One hand knob serves five clamps on a folding light stand, so we need 100,000 a year.

It turns an M5 hexagon bolt (head 8 mm across flats, 3.5 mm high) that stays in the knob for good. Three of the five use a 35 mm bolt, whose thread must stand 23 mm out of the knob's bearing face. Two use a 25 mm bolt standing 13 mm out.

At the tightest place, a round collar beside the knob rises up to 3.5 mm above the bearing plane, starting 7.2 mm from the bolt's axis. The knob must turn freely over it.

Users tighten by finger and thumb, up to about 1 N m, indoors.

Both bolts put the underside of the head 12 mm above the bearing face, so one mould can take either length. I mould glass-filled nylon over the head. At 1 N m the flats press on the plastic with about 27 MPa, which this nylon carries. More than 2 mm of plastic surrounds the head and 3.5 mm covers it.

The collar decides the lower half. A plain 12 mm hub, 8 mm high, stays inside the 7.2 mm radius, and the wings start above it, 4.5 mm clear of the collar's highest point.

The wings span 32 mm for finger and thumb, with rounded ends and a domed top, and the knob is 19 mm high. Solid wings would be thick and sink as they cool, so each is cored from below by a pocket 7 × 3.8 mm and 6 mm deep. The pockets stop short of the bolt head.

The part in FreeCAD (millimetres):

```python
"""Wing knob."""

import math

import FreeCAD as App
import Part
from FreeCAD import Vector

DRAFT = 1
HEX = {4: (7, 2.8, 3.2), 5: (8, 3.5, 4.7), 6: (10, 4, 5.2)}  # across flats, head, nut
KNOB_HUB, KNOB_H, KNOB_SEAT = 8, 19, 12


def make_bolt(d, length):
    flats, head = HEX[d][:2]
    r = flats / 2 / math.cos(math.radians(30))
    angles = [math.radians(30 + 60 * i) for i in range(7)]
    outline = Part.makePolygon([Vector(r * math.cos(a), r * math.sin(a), 0) for a in angles])
    bolt = Part.Face(outline).extrude(Vector(0, 0, head))
    shank = Part.makeCylinder(d / 2, length, Vector(0, 0, -length))
    return bolt.fuse(shank)


def rounded_wire(corners, z, inset):
    """Convex outline from counterclockwise (x, y, radius) corners, moved in by inset."""
    points = [Vector(x, y, z) for x, y, r in corners]
    count = len(points)
    normals = [
        (points[(i + 1) % count] - points[i]).cross(Vector(0, 0, 1)).normalize()
        for i in range(count)
    ]
    arcs = []
    for i in range(count):
        n1, n2 = normals[i - 1], normals[i]
        radius = corners[i][2]
        center = points[i] - (n1 + n2) * (radius / (1 + n1.dot(n2)))
        middle = (n1 + n2).normalize()
        r = radius - inset
        arcs.append((center + n1 * r, center + middle * r, center + n2 * r))
    edges = []
    for i in range(count):
        edges.append(Part.Arc(*arcs[i]).toShape())
        edges.append(Part.LineSegment(arcs[i][2], arcs[(i + 1) % count][0]).toShape())
    return Part.Wire(edges)


def tapered_prism(corners, z, height, taper):
    inset = height * math.tan(math.radians(taper))
    bottom = rounded_wire(corners, z, 0)
    top = rounded_wire(corners, z + height, inset)
    return Part.makeLoft([bottom, top], True, True)


d = 5
span = 32
dome = 40

hub = d + 7
wing = [
    (span / 2, 3, 2.5),
    (0, hub / 2 + 1.5, 7),
    (-span / 2, 3, 2.5),
    (-span / 2, -3, 2.5),
    (0, -hub / 2 - 1.5, 7),
    (span / 2, -3, 2.5),
]
# 1 mm taller than the knob, the dome trims the top
knob = tapered_prism(wing, KNOB_HUB, KNOB_H - KNOB_HUB + 1, 2)
knob = knob.common(
    Part.makeCylinder(dome, span, Vector(0, -span / 2, KNOB_H - dome), Vector(0, 1, 0))
)
knob = knob.fuse(
    Part.makeCone(hub / 2 - KNOB_HUB * math.tan(math.radians(DRAFT)), hub / 2, KNOB_HUB)
)

# cored wings
core_x = span / 4 + hub / 4 - 0.8
core_l, core_w = span / 2 - hub / 2 - 3, 3.8
core = tapered_prism(
    [
        (core_x + core_l / 2, core_w / 2, 1.5),
        (core_x - core_l / 2, core_w / 2, 1.5),
        (core_x - core_l / 2, -core_w / 2, 1.5),
        (core_x + core_l / 2, -core_w / 2, 1.5),
    ],
    KNOB_HUB,
    KNOB_H - 5 - KNOB_HUB,
    2,
)
knob = knob.cut(core).cut(core.mirror(Vector(0, 0, 0), Vector(1, 0, 0)))

knob = knob.cut(make_bolt(d, KNOB_SEAT + 5).translated(Vector(0, 0, KNOB_SEAT)))

result = knob.removeSplitter()
Part.show(result)
```
